The nose of a toy rabbit sits on the tip of a hollow plastic muzzle, where children's fingers will find it. Taking the middle of the tip's outer face as datum, the muzzle offers an oval end 11.4 mm wide and 9.1 mm high with a rounded rim. A round-ended slot, 6.0 × 3.4 mm with its long side level, goes through its 1.8 mm wall. The inside of the muzzle is open from behind while this piece is fitted. It has to stay on under a straight pull of 90 N for ten seconds and must not turn under a twist of 0.34 N m. It is used indoors, should read as a black nose without paint, and is needed 1,000,000 times a year.

Staying on matters more than looks here, since a loose nose is a choking hazard. I mould it in black ABS with a stem of 5.8 × 3.2 mm that fills the slot with 0.1 mm of play on each side. The flat sides stop it turning. The end of the stem is then melted over inside the muzzle into a head of 7.4 × 4.8 × 1 mm, which needs no glue or screw.

Under 90 N the stem's 16.4 mm² sees 5.5 MPa, and the head shears over 15.3 mm² with 5.9 MPa. The twist loads the stem harder and has to be tested.

Outside, the nose is an 8.6 × 6.8 mm oval, domed to 2.3 mm with a 1 mm edge radius, so fingers get little grip. A cleft and two shallow nostrils are moulded into the dome.

CAD program (FreeCAD, mm):

```python
"""Nose."""

import math
import FreeCAD as App
import Part
from FreeCAD import Vector

WALL = 1.8
NOSE_W, NOSE_H, NOSE_T, NOSE_R, NOSE_GROOVE = 8.6, 6.8, 2.3, 9, 0.6
NOSTRIL_AT, NOSTRIL_L, NOSTRIL_D, NOSTRIL_DEPTH = (1.7, -1.2), 1, 1.4, 0.35
NOSE_STEM, NOSE_RIVET = (5.8, 3.2), (7.4, 4.8, 1)
staked = True


def slot(length, width, z):
    x, r = (length - width) / 2, width / 2
    return Part.Face(Part.Wire([
        Part.LineSegment(Vector(-x, -r, z), Vector(x, -r, z)).toShape(),
        Part.Arc(Vector(x, -r, z), Vector(x + r, 0, z), Vector(x, r, z)).toShape(),
        Part.LineSegment(Vector(x, r, z), Vector(-x, r, z)).toShape(),
        Part.Arc(Vector(-x, r, z), Vector(-x - r, 0, z), Vector(-x, -r, z)).toShape(),
    ]))


centre = Vector(0, 0, NOSE_T - NOSE_R)

ellipse = Part.Ellipse(Vector(0, 0, 0), NOSE_W / 2, NOSE_H / 2).toShape()
nose = Part.Face(Part.Wire([ellipse])).extrude(Vector(0, 0, NOSE_T + 1))
ball = Part.makeSphere(NOSE_R)
ball.Placement = App.Placement(centre, App.Rotation(Vector(1, 0, 0), 90))
nose = nose.common(ball).Solids[0]
front = [f for f in nose.Faces if isinstance(f.Surface, Part.Sphere)][0]
nose = nose.makeFillet(1, front.Edges)

# the cleft
cleft = Part.makeTorus(NOSE_R + 0.08, NOSE_GROOVE / 2)
cleft.Placement = App.Placement(
    centre, App.Rotation(Vector(0, 1, 0), 90) * App.Rotation(Vector(0, 0, 1), 90))
nose = nose.cut(cleft)

along = Vector(1, 0, 0)
start, end = Vector(-NOSTRIL_L / 2, 0, 0), Vector(NOSTRIL_L / 2, 0, 0)
nostril = Part.makeCylinder(NOSTRIL_D / 2, NOSTRIL_L, start, along).multiFuse([
    Part.makeSphere(NOSTRIL_D / 2, start, along, -90, 0, 360),
    Part.makeSphere(NOSTRIL_D / 2, end, along, 0, 90, 360),
])
for side in (1, -1):
    x, y = side * NOSTRIL_AT[0], NOSTRIL_AT[1]
    out = Vector(x, y, math.sqrt(NOSE_R**2 - x**2 - y**2))
    x_dir = Vector(out.z, 0, -x)
    at = centre + out * ((NOSE_R + NOSTRIL_D / 2 - NOSTRIL_DEPTH) / NOSE_R)
    turn = App.Rotation(x_dir, out.cross(x_dir), out, "ZXY")
    nose = nose.cut(nostril.transformed(App.Placement(at, turn).toMatrix()))

# The oval stem is keyed in the muzzle's tip and staked over inside
stem = slot(*NOSE_STEM, 0).extrude(Vector(0, 0, -WALL))
rivet = slot(*(NOSE_RIVET[:2] if staked else NOSE_STEM), -WALL)
head = (NOSE_RIVET[0] - NOSE_RIVET[1]) * NOSE_RIVET[1] + math.pi * NOSE_RIVET[1] ** 2 / 4
rivet = rivet.extrude(Vector(0, 0, -NOSE_RIVET[2] * head / rivet.Area))

result = nose.fuse(stem).fuse(rivet).removeSplitter()
Part.show(result)
```
